A diagonal strut props a mast from a base frame at 45°. At each end its upper face makes a blunt corner of 135° with the frame or the mast, and a bracket in that corner must keep the strut's mitred end from sliding.

Datum is the corner line. The strut and the mast are 60 wide, and have two slots 30 apart that take M6 slot nuts. The frame has a single slot for such nuts there. It runs across, parallel to the corner and 30 from it.

With the wearer leaning forward, the strut pushes along the frame's face with up to 1,050 N. Indoors, no motion. The machine is made once and has two such corners, so two brackets a year.

A strip with one 45° bend fits both corners, so one drawing serves twice. Laser cutting and a single bend suit two pieces, and 5052-H32 bends without cracking at an inner radius of 4.

The strip is 60 wide, like the strut, with two 6.6 mm holes in each leg at 15 to each side of the middle, over the slots. The frame's rail fixes the holes at 30 from the corner. I use the same distance on the strut's leg, so the bracket has no wrong way round. Legs of 44 leave 14 beyond the holes' centres.

At 3 mm thick, the section through two holes is (60 - 13.2) x 3 = 140 mm². The push of 1,050 N gives about 7.5 MPa in it.

CAD program (CadQuery, mm):

```python
"""Strut bracket. Lies in the blunt corner at each end of the strut. The corner runs along y."""

import math
import cadquery as cq

CLEAR = {3: 3.4, 4: 4.5, 5: 5.5, 6: 6.6, 8: 9}  # clearance holes
S30_SIZE = 30
MAST_WIDE = 60
CELLS = (-S30_SIZE / 2, S30_SIZE / 2)
STRUT_ANGLE = 45
STRAP_T = 3
STRAP_R = 4
STRAP_LEG = 44
STRAP_HOLE = 30

t, turn = STRAP_T, math.radians(STRUT_ANGLE)
up, normal = cq.Vector(math.cos(turn), 0, math.sin(turn)), cq.Vector(-math.sin(turn), 0, math.cos(turn))
knee = (-t * math.tan(turn / 2), t)  # inner corner of the bend
tip = up * STRAP_LEG
tip_top = tip + normal * t

part = (
    cq.Workplane("XZ")
    .polyline([(-STRAP_LEG, 0), (0, 0), (tip.x, tip.z), (tip_top.x, tip_top.z), knee, (-STRAP_LEG, t)])
    .close()
    .extrude(MAST_WIDE / 2, both=True)
)
part = part.edges("|Y").edges(cq.selectors.NearestToPointSelector((0, 0, 0))).fillet(STRAP_R + t)
part = part.edges("|Y").edges(cq.selectors.NearestToPointSelector((knee[0], 0, knee[1]))).fillet(STRAP_R)

# screw holes, two in each leg
flat_holes = (
    cq.Workplane("XY")
    .pushPoints([(-STRAP_HOLE, y) for y in CELLS])
    .circle(CLEAR[6] / 2)
    .extrude(t)
)
strut_holes = (
    cq.Workplane(cq.Plane(origin=(0, 0, 0), xDir=up, normal=normal))
    .pushPoints([(STRAP_HOLE, y) for y in CELLS])
    .circle(CLEAR[6] / 2)
    .extrude(t)
)

result = part.cut(flat_holes).cut(strut_holes)
```
